- One of two upright side plates that carry a robot's arms above its waist. The same piece must serve left and right.
- Datum: the shoulder axis, square to the plate.
- Shoulder drive: its flange lies on the inner face, a 46 mm barrel passes through on the axis, and M4 screws enter from outside on a 40 mm square.
- Waist spacer on the inner face: 50 mm wide, from 144 to 220 below. M5 screws 18 either side, 166 and 203 below; 4 mm dowels on the centre line at the same heights.
- Ties to the other plate: M4, 18 either side and 32 above; M4, 34 ahead of the axis, 19 above and below.
- Cover threads outside: M4, 11 either side at 156, 185 and 209 below; M3, 15 either side at 77 and 125 below.
- Electronics inside: M3, 19 either side at 84 and 134 below.
- Armour lies flat over the waist screws.
- Loads: 45 N m in the plate's plane; 400 N up or down once tied.
- 60 a year.

Once the plates are tied, the strongest load is the 45 N m in the plate's own plane. A 6 mm plate of 6061-T6, 50 mm wide at the waist, sees about 23 MPa across the lower electronics holes. The 6 mm also gives the M4 cover screws a full thread.

The outline is laser-cut: 80 mm wide round the shoulder drive, narrowing to the spacer's 50, and 268 mm tall. It's symmetric, with tie holes at both edges, so turning the piece round makes the other side. The bore is 46.4 mm, which clears the barrel.

Since armour covers the waist screws, their holes are countersunk. The dowel holes are reamed together with the spacer's, 0.02 under size, so that the pins are tight and fix the plate's height and angle.

CAD program (CadQuery, mm):

```python
"""Torso plate."""

from itertools import product as grid
import cadquery as cq

CLEAR = {2: 2.4, 2.5: 2.9, 3: 3.4, 4: 4.5, 5: 5.5, 6: 6.6}
CONE = 2.24  # a countersunk head's diameter, in thread diameters; ISO 10642
DOWEL = 4
DOWEL_TIGHT = DOWEL - 0.02


def pm(*sizes):
    """Each size with both signs."""
    return [s * v for v in sizes for s in (-1, 1)]


SERVO_SCREWS = list(grid(pm(20), pm(20)))
BARREL_D = 46
WAIST_ZS = (-209, -185, -156)
TRIM_SCREWS = list(grid(pm(11), WAIST_ZS))  # they hold only covers
WAIST_ROWS = (-203, -166)
WAIST_SCREWS, WAIST_DOWELS = list(grid(pm(18), WAIST_ROWS)), list(grid([0], WAIST_ROWS))  # under the armour
TORSO_X = 25
TORSO_T = 6
TOP_Z, TOP_T, TOP_SCREW_X = 36, 8, 18
WEB_X = -34
WEB_ZS = pm(19)
PANEL_X, PANEL_ZS = 15, (-77, -125)
BOARD_Z = -109
BOARD_HOLES = list(grid(pm(19), pm(25)))

half = [(TORSO_X, -230), (TORSO_X, -62), (40, -40), (40, 30), (31, TOP_Z + 2)]
plate = (
    cq.Workplane("XY")
    .polyline(half + [(-x, z) for x, z in half[::-1]])
    .close()
    .extrude(TORSO_T)
    .edges("|Z")
    .fillet(3)
    .faces(">Z")
    .workplane(origin=(0, 0, TORSO_T))
    .hole(BARREL_D + 0.4)
    .pushPoints(SERVO_SCREWS + [(x, TOP_Z - TOP_T / 2) for x in pm(TOP_SCREW_X)] + list(grid(pm(WEB_X), WEB_ZS)))
    .hole(CLEAR[4])
    .pushPoints(WAIST_SCREWS)
    .cskHole(CLEAR[5], CONE * 5, 90)
    .pushPoints(WAIST_DOWELS)
    .hole(DOWEL_TIGHT)
    .pushPoints(TRIM_SCREWS)
    .hole(4)
    .pushPoints(list(grid(pm(PANEL_X), PANEL_ZS)) + [(x, BOARD_Z + z) for x, z in BOARD_HOLES])
    .hole(3)
)

result = plate
```
